This part joins a robot tongue's moving skeleton to its head, inside the rear of a soft skin.

Datum: middle of the bend axis; x across, distances rearward, z up, in mm.

- Skeleton: two 2.5 mm steel pins on the axis stand out from faces at x = ±12 and end at ±17; they are pressed in last, through this part. Load up to 15 N up or down and 90 N toward the head; 48° up, 42° down.
- Head: seat at z = −3.5, 29 wide, from 27 to 43 behind. M2 screws at x = ±11, 38 behind; 2.5 mm dowels at x = ±11, 31 behind, standing 1.5 proud.
- Tendons, running straight, pass the seat near x = +5 (z about −3.5; the seat is parted there, from x = 2.5 to 6.9) and x = −5 (z = 0). Another comes down from above, ahead of the seat. All meet the axis within x = ±3.4.
- Skin: slides on from the front and must stay on by an inner bead 3 wide, 13 behind. Its room is about 35 x 7.
- Five a year; wet gel may enter.

Everything lies within a flat 7 mm, so the part is a plate, printed flat and solid in PLA. The two pin bearings are reamed in line to 2.55 mm, in cheeks 4.7 mm thick.

The tendons must not rub. Two tunnels, 4.6 mm high, lead them under the foot on either side of a 4 mm pier, which carries the tunnels' roof. Ahead of the tunnels a 14 mm window lets the third one come down from above.

The skin's bead sits in a groove 3.6 mm wide, where the section falls to 29 x 4.4 mm. The window leaves only two bars of 7.5 x 4.4 mm there, the weakest place. With 15 N at the pins, 14.8 mm ahead, the stress is 15 x 14.8/(2 x 7.5 x 4.4²/6) = 4.6 MPa. The 90 N along the tongue adds 90/(2 x 7.5 x 4.4) = 1.4 MPa. It also bends the bars sideways, as the middles of the cheeks lie 3.9 mm outside those of the bars: at most 45 x 3.9/(4.4 x 7.5²/6) = 4.3 MPa. PLA bears all three, about 10 MPa together, easily.

The corners of the blade are chamfered so that the skin slides over them. Blind holes, 1.8 mm deep, drop over the dowels.

CAD program (FreeCAD, mm):

```python
"""Tongue root. The middle of the bend axis lies at (0, -98, 5.5); the tongue points to -y."""

import FreeCAD as App
import Part
from FreeCAD import Vector

PLAY, LEAD_IN = 0.3, 0.3  # beside printed faces; at the mouths of bores
M2_CLEAR = 2.4
CORE_T, CORE_Z, ROOT_W = 7, 5.5, 35
ROOT_REAR, FOOT_W, SKIN_REAR, NOSE = -55, 29, -71, -92
CLAMP_X, CLAMP_Y = 11, -60
DOWEL_Y = -67
DOWEL_HOLE = 2.7
DOWEL_IN = 1.5
WINDOW_W, WINDOW_REAR, TUNNEL_H, PIER_W, SILL_T = 14, -62, 4.6, 4, 1.8
NECK_W, NECK_T, NECK_FRONT, NECK_REAR = 29, 4.4, -86.8, -83.2  # the groove that holds the skin's bead
BEND_Y = -98
PIN_BORE = 2.55
BEND_PIN_L = 10
EAR_IN = 7
EAR_OUT = 12


def mirrored(*points):
    return [(side * x, y) for x, y in points for side in (-1, 1)]


CLAMP_SCREWS, DOWELS = mirrored((CLAMP_X, CLAMP_Y)), mirrored((CLAMP_X, DOWEL_Y))
UP = Vector(0, 0, 1)


def block(width, y0, y1, z0, z1):
    """A box from y0 to y1 and z0 to z1, centred on x = 0."""
    return Part.makeBox(width, y1 - y0, z1 - z0, Vector(-width / 2, y0, z0))


def edges_along(box, axis):
    """The straight edges of a box that run along the axis."""
    return [e for e in box.Edges if abs(e.tangentAt(e.FirstParameter).dot(axis)) > 0.99]


def rod(d, z0, z1, points):
    """Cylinders along z."""
    return [Part.makeCylinder(d / 2, z1 - z0, Vector(x, y, z0)) for x, y in points]


def bore(mouth, inward, d, depth, lead_in=0):
    """The tool for a hole, from the middle of its mouth."""
    tool = Part.makeCylinder(d / 2, depth, mouth, inward)
    if lead_in:
        tool = tool.fuse(Part.makeCone(d / 2 + lead_in, d / 2, lead_in, mouth, inward))
    return tool


low, high, cheek = CORE_Z - CORE_T / 2, CORE_Z + CORE_T / 2, EAR_IN + BEND_PIN_L
along_y = Vector(0, 1, 0)

cheeks = []
for side in (-1, 1):  # cheeks of the bend
    x = side * cheek
    slot_rear = 2 * (NOSE - CORE_T / 4) - BEND_Y
    p1, p2 = Vector(x, BEND_Y, low), Vector(x, slot_rear, low)
    p3, p4 = Vector(x, slot_rear, high), Vector(x, BEND_Y, high)
    slot = Part.Wire([
        Part.LineSegment(p1, p2).toShape(),
        Part.Arc(p2, Vector(x, slot_rear + CORE_T / 2, CORE_Z), p3).toShape(),
        Part.LineSegment(p3, p4).toShape(),
        Part.Arc(p4, Vector(x, BEND_Y - CORE_T / 2, CORE_Z), p1).toShape(),
    ])
    ear = Part.Face(slot).extrude(Vector(side * (EAR_OUT + PLAY - cheek), 0, 0))
    rim = [e for e in ear.Edges if abs(e.CenterOfMass.x) > cheek - 0.1]
    cheeks.append(ear.makeChamfer(1.5, rim))

blade = block(ROOT_W, NOSE, SKIN_REAR + 2, low, high)
blade = blade.makeChamfer(1.8, edges_along(blade, along_y))

foot = block(FOOT_W, SKIN_REAR, ROOT_REAR, low, high)
foot = foot.makeFillet(1, edges_along(foot, UP))

root = blade.multiFuse(cheeks + [foot]).removeSplitter()

# groove for the skin's bead
neck = block(NECK_W, NECK_FRONT, NECK_REAR, CORE_Z - NECK_T / 2, CORE_Z + NECK_T / 2)
neck = neck.makeFillet(1, edges_along(neck, along_y))
groove = block(2 * ROOT_W, NECK_FRONT, NECK_REAR, CORE_Z - CORE_T, CORE_Z + CORE_T).cut(neck)
root = root.cut(groove)

# the tendons run straight through: under the foot, across a window and over a sill
profile = [
    (ROOT_REAR, low),
    (ROOT_REAR, low + TUNNEL_H),
    (WINDOW_REAR, low + TUNNEL_H),
    (WINDOW_REAR, high),
    (NOSE, high),
    (NOSE, low + SILL_T),
    (NECK_FRONT, low + SILL_T),
    (NECK_FRONT, low),
]
points = [Vector(-WINDOW_W / 2, y, z) for y, z in profile]
tendons = Part.Face(Part.makePolygon(points + points[:1])).extrude(Vector(WINDOW_W, 0, 0))
root = root.cut(tendons)

# a pier between them carries the foot's roof
pier = block(PIER_W, WINDOW_REAR, ROOT_REAR, low, low + TUNNEL_H)
root = root.fuse(pier).removeSplitter()

for side in (-1, 1):
    root = root.cut(bore(Vector(side * cheek, BEND_Y, CORE_Z), Vector(-side, 0, 0), PIN_BORE, cheek - EAR_OUT, LEAD_IN))
for x, y in DOWELS:
    root = root.cut(bore(Vector(x, y, low), UP, DOWEL_HOLE, DOWEL_IN + PLAY, LEAD_IN))
for screw in rod(M2_CLEAR, low, high, CLAMP_SCREWS):
    root = root.cut(screw)

result = root.removeSplitter()
Part.show(result)
```
